Two angular-contact bearings hold the driven end of a ball screw. They need a part that locks their outer rings in the bearing block and also carries the carriage's end buffer.

Measured from the block's inner face, along the screw's axis:
- Bearings: 28 mm outside diameter, in a 28 mm bore, their end face 1 mm below the block's face. Touch the outer ring only: its face begins at 23.6 mm diameter, and the shield inside that lies 0.4 mm deeper.
- Block threads: four M4 on a 38 mm circle, at 45 degrees.
- The screw turns inside, 16 mm in diameter.
- A guide runner passes below, its top 21 mm under the axis.
- The channel's walls come within 25 mm of the axis on both sides.
- Buffer: a ring, 26 mm outside, 18 mm bore, 10 mm long, glued on. Its free end must stand 19 mm from the block.
- Thrust on the rings toward the carriage: up to 4,300 N.

240 a year are needed.

Almost every face is round, so I turn it from 6061-T6 and mill only the flats and holes.

A spigot of 27.96 mm enters the bearing bore. It is 1.5 mm long for a 1 mm recess, so the flange stands 0.5 mm off the block and the screws' force goes into the rings. A 23 mm relief keeps it off the inner ring; its edge reaches 0.3 mm over the shield, but stays 0.4 mm above it. At full thrust the rings press on about 150 mm² with 29 MPa, and each M4 screw takes 1,075 N.

The flange is 47 mm across and 4 mm thick. Left round, it would reach 23.5 mm below the axis and hit the runner. Flats 40 mm apart bring it to 20 mm, which leaves 1 mm. Its round sides clear the channel's walls by 1.5 mm.

A 30 mm boss lifts the buffer to its place and clears the screw heads by 0.5 mm. The buffer sits in a recess 26.1 mm wide and 1 mm deep. The 18 mm bore clears the screw.

The model, in build123d:

```python
"""Retainer. Its spigot clamps the outer rings of the bearing pair; its boss seats a buffer; a runner passes under its flat.
z = 0 is the flange's back, 0.5 mm off the block's inner face; +z points to the carriage."""

import math
from build123d import *

CLEARANCE = {3: 3.4, 4: 4.5, 5: 5.5, 6: 6.6}
EDGE = 0.3
PILOT_PLAY = 0.04
NUT_FLATS = 40
BOLT_CIRCLE = 38
FIXED_BEARING = (12, 28, 8)
FIXED_SEAT = 17
RETAINER, RETAINER_FLANGE, RETAINER_BOSS, RETAINER_HEIGHT, RETAINER_RELIEF = 47, 4, 30, 9.5, (23, 1)
BEARING_SINK, RETAINER_GAP = FIXED_SEAT - 2 * FIXED_BEARING[2], 0.5  # the flange stands off, so that the screws bear on the rings
RETAINER_SPIGOT = BEARING_SINK + RETAINER_GAP
BUFFER_BORE = 18
BUFFER_SEAT = 26.1
BUFFER_SINK = 1


def trace(corners):
    """The lines and arcs (start, end, radius) round corners (u, v) or (u, v, radius); a positive radius turns left."""
    turns = []
    for before, (u, v, *r), after in zip([corners[-1], *corners], corners, [*corners[1:], corners[0]]):
        a, b = math.atan2(v - before[1], u - before[0]), math.atan2(after[1] - v, after[0] - u)
        turn = (b - a + math.pi) % math.tau - math.pi
        radius = r[0] if r else 0
        back = radius * math.tan(abs(turn) / 2)
        turns.append(((u - back * math.cos(a), v - back * math.sin(a)), (u + back * math.cos(b), v + back * math.sin(b)), math.copysign(radius, turn)))
    path = []
    for turn, following in zip(turns, [*turns[1:], turns[0]]):
        path += [turn, (turn[1], following[0], 0)]
    return [step for step in path if math.dist(step[0], step[1]) > 1e-6]


def outline(corners):
    with BuildLine(mode=Mode.PRIVATE) as rim:
        for start, end, radius in trace(corners):
            RadiusArc(start, end, -radius) if radius else Line(start, end)
    return Face(Wire(rim.edges()))


def turned(profile, mode=Mode.ADD):
    """Revolves corners (radius, z) about z."""
    revolve(Plane.XZ * outline(profile), Axis.Z, mode=mode)


spigot, c = (FIXED_BEARING[1] - PILOT_PLAY) / 2, EDGE
relief, deep = RETAINER_RELIEF
with BuildPart() as retainer:
    turned([(relief / 2, -RETAINER_SPIGOT), (spigot - c, -RETAINER_SPIGOT), (spigot, c - RETAINER_SPIGOT), (spigot, 0), (RETAINER / 2, 0),
            (RETAINER / 2, RETAINER_FLANGE), (RETAINER_BOSS / 2, RETAINER_FLANGE), (RETAINER_BOSS / 2, RETAINER_HEIGHT), (BUFFER_SEAT / 2, RETAINER_HEIGHT),
            (BUFFER_SEAT / 2, RETAINER_HEIGHT - BUFFER_SINK), (BUFFER_BORE / 2, RETAINER_HEIGHT - BUFFER_SINK), (BUFFER_BORE / 2, deep), (relief / 2, deep)])
    Box(2 * RETAINER, NUT_FLATS, 4 * RETAINER_HEIGHT, mode=Mode.INTERSECT)
    with PolarLocations(BOLT_CIRCLE / 2, 4, start_angle=45):
        Hole(CLEARANCE[4] / 2)

result = retainer.part
```
